We need a holder that fixes a gas detector's tray to the robot's forearm, a round aluminium tube 36 mm across. Two holders, 88 mm apart, share a tray and detector of 1.3 kg. Take a knock of 5 g.

Measure from the tube's axis. The tray's upright wall has its outer face 9 mm to the side. At each holder it has two M4 nuts, 36 and 50 mm above the axis. The tray's floor is 24 mm above the axis and runs outward from that wall, over the tube. The tray's centre is 56 mm to the side, and its centre of mass with the detector 60 mm above the axis.

The tube's end is free during assembly. The holder's place along the tube must be adjustable, and the tube may not be drilled. It works outdoors, in rain. We build 600 a year.

The tube may not be drilled, so I grip it by friction with a one-piece slit collar that slides on from the free end. The centre of mass lies √(56² + 60²) = 82 mm from the axis, so a 5 g knock from the worst side twists with 1.3 x 9.81 x 5 x 0.082 = 5.2 N m over both holders. With only 1 kN of ring tension and a friction of 0.1, one collar holds 0.1 x 2π x 1,000 x 0.018 = 11 N m.

The ring is 3 mm thick, so its top at 21 mm stays 3 mm below the tray's floor. It is 22 mm long. The lugs point down, away from the tray, with an M4 screw 24 mm from the axis across a 2 mm slit.

An 8 mm upstand rises from the ring with its face at 9 mm. Two 4.5 mm holes meet the tray's nuts, and a 2 mm fillet eases both corners where it leaves the ring.

I mill it from 6061 plate, as the whole outline lies in one plane. No end mill can cut a sharp inner corner, so the one beside each lug has a radius too. It is 1.5 mm, as 2 mm would reach 0.2 mm under the screw's 7 mm head; a long 3 mm end mill finishes it. The lugs are drilled, tapped and slit last, while the ring is still stiff. Black anodising suits the weather.

The part in build123d (millimetres):

```python
"""Tray holder. A slit collar on the forearm's tube, lugs down, with an upstand for the tray's upright wall.
z runs along the tube's axis, +x points down and +y toward the tray."""

from types import SimpleNamespace
from build123d import *

LEAD = 0.4
PITCH = {2: 0.4, 2.5: 0.45, 3: 0.5, 4: 0.7, 5: 0.8, 6: 1, 8: 1.25, 16: 1.5}
CLEAR = {2: 2.4, 2.5: 2.9, 3: 3.4, 4: 4.5, 5: 5.5}
POST_FACE = 13
LARGE = SimpleNamespace(  # the arm's larger joints; only plane is used here
    d=88, ring=21, body_d=71, unit=37.5, top=72, end=83, crown=9, pcd=79, bolts=8, bolt=4, bolt_l=25, bolt_seat=4.7, first=10,
    out_d=66, out_pcd=58, out_screw=5, pilot=30, flange=6, flex_d=62, flex_boss=40, teeth=10, plane=46, offset=21, socket=42, blend=3, tube=42, wall=2,
    seat=47, shoulder=56, spigot=94, mount=101, mount_d=33, nose=16, nose_at=12, motor_d=28, motor_l=64, motor_pcd=23, motor_screw=3, motor_screw_l=30,
    motor_screw_in=5, motor_screw_bore=6.5, shaft=4, module=1, worm_d=12, worm_l=18, worm_bearing="686", web=(54, 60), rear=78, wave_d=15, wave_bearing="6802", sleeve=9, sleeve_bore=7, cord=2, board=67, way_end=10.5)
SMALL = SimpleNamespace(  # the forearm's joint; only tube and offset are used here
    d=58, ring=13, body_d=44, unit=26.5, top=54, end=65, crown=4, pcd=51, bolts=6, bolt=2.5, bolt_l=12, bolt_seat=5.3, first=-6,
    out_d=38, out_pcd=29, out_screw=3, pilot=18, flange=5, flex_d=35, flex_boss=23, teeth=6, plane=33, offset=10, socket=35, blend=2, tube=36, wall=2,
    seat=30, shoulder=38, spigot=72, mount=78, mount_d=27, nose=11.5, nose_at=8, motor_d=22, motor_l=60, motor_pcd=17, motor_screw=2, motor_screw_l=20,
    motor_screw_in=3, motor_screw_bore=5.4, shaft=2.5, module=0.5, worm_d=6, worm_l=11, worm_bearing="684", web=(38, 43), rear=50, wave_d=10, wave_bearing="6700", sleeve=6, sleeve_bore=4.5, cord=1, board=48.5, way_end=5)
LINK1_Y = -POST_FACE - LARGE.plane
ELBOW1_Y = LINK1_Y - LARGE.plane
PLATE_PLANE = 19
LINK2_Y = ELBOW1_Y - PLATE_PLANE
COLLAR_L = 22
SLIT = 2
CRADLE_Y = -180
CRADLE_Z = 14
CRADLE_W = 94
CRADLE_NUT_Z = (12, 26)
Y = Vector(0, 1, 0)
Z = Vector(0, 0, 1)
CUT = Mode.SUBTRACT


def outline(points, radius=0):
    with BuildSketch() as sketch:
        with BuildLine():
            Polyline(*points, close=True)
        make_face()
        if radius:
            fillet(sketch.vertices(), radius)
    return sketch.sketch


def panel(x0, x1, y0, y1, radius=0):
    return outline([(x0, y0), (x1, y0), (x1, y1), (x0, y1)], radius)


def pad(sketch, start, end, plane=Plane.XY, mode=Mode.ADD):
    extrude(plane.offset(start) * sketch, end - start, dir=plane.z_dir, mode=mode)


def rods(points, way, d, length, mode=Mode.ADD):
    add([Solid.make_cylinder(d / 2, length, Plane(p, z_dir=way)) for p in points], mode=mode)


def holes(points, out, d, depth, counterbore=None, countersink=0):
    """Holes from points on a face that looks toward out; counterbore: (diameter, depth)."""
    out = Vector(out)
    rods(points, -out, d, depth, CUT)
    if counterbore:
        rods(points, -out, *counterbore, CUT)
    if countersink:
        add([Solid.make_cone(countersink / 2, d / 2, (countersink - d) / 2, Plane(p, z_dir=-out)) for p in points], mode=CUT)


def clear(points, out, size, depth, sunk=False, counterbore=0):
    holes(points, out, CLEAR[size], depth, (1.5 * size + 1.5, counterbore) if counterbore else None, 2.24 * size + 0.1 if sunk else 0)


def tapped(points, out, size, depth, through=False):
    holes(points, out, size, depth)
    if not through:
        holes(points, out, size - PITCH[size], depth + 2 * PITCH[size])


def seat(point, out, d, depth):
    """A bore with a lead-in chamfer."""
    holes([point], out, d, depth, countersink=d + 2 * LEAD)


def collar_screw(tube):
    return tube / 2 + 6, 8, COLLAR_L / 2


def collar(tube):
    """A slit collar; its lugs lie on +x."""
    pad(panel(0, tube / 2 + 10.5, -8, 8, 2), 0, COLLAR_L)
    rods([(0, 0, 0)], Z, tube + 6, COLLAR_L)
    seat((0, 0, COLLAR_L), Z, tube, COLLAR_L)
    pad(panel(0, tube, -SLIT / 2, SLIT / 2), 0, COLLAR_L, mode=CUT)
    clear([collar_screw(tube)], Y, 4, 8)
    tapped([collar_screw(tube)], Y, 4, 16, through=True)


CLAMP_FACE = LINK2_Y - CRADLE_Y - CRADLE_W / 2


def clamp_screws():
    return [(-CRADLE_Z - z - SMALL.offset, CLAMP_FACE - 8, COLLAR_L / 2) for z in CRADLE_NUT_Z]


with BuildPart() as part:
    pad(panel(clamp_screws()[-1][0] - 7, -10, CLAMP_FACE - 8, CLAMP_FACE, 2), 0, COLLAR_L)
    collar(SMALL.tube)
    # The ring's inner corners, for an end mill: at the upstand, then beside the lugs, where the radius stays clear of the screw's head
    for x, sides, radius in ((-SMALL.tube / 2 - 2, (CLAMP_FACE - 8, CLAMP_FACE), 2), (SMALL.tube / 2 + 2, (-8, 8), 1.5)):
        fillet([part.edges().filter_by(Axis.Z).sort_by_distance((x, y, 0))[0] for y in sides], radius)
    clear(clamp_screws(), -Y, 4, 8)

result = part.part
```
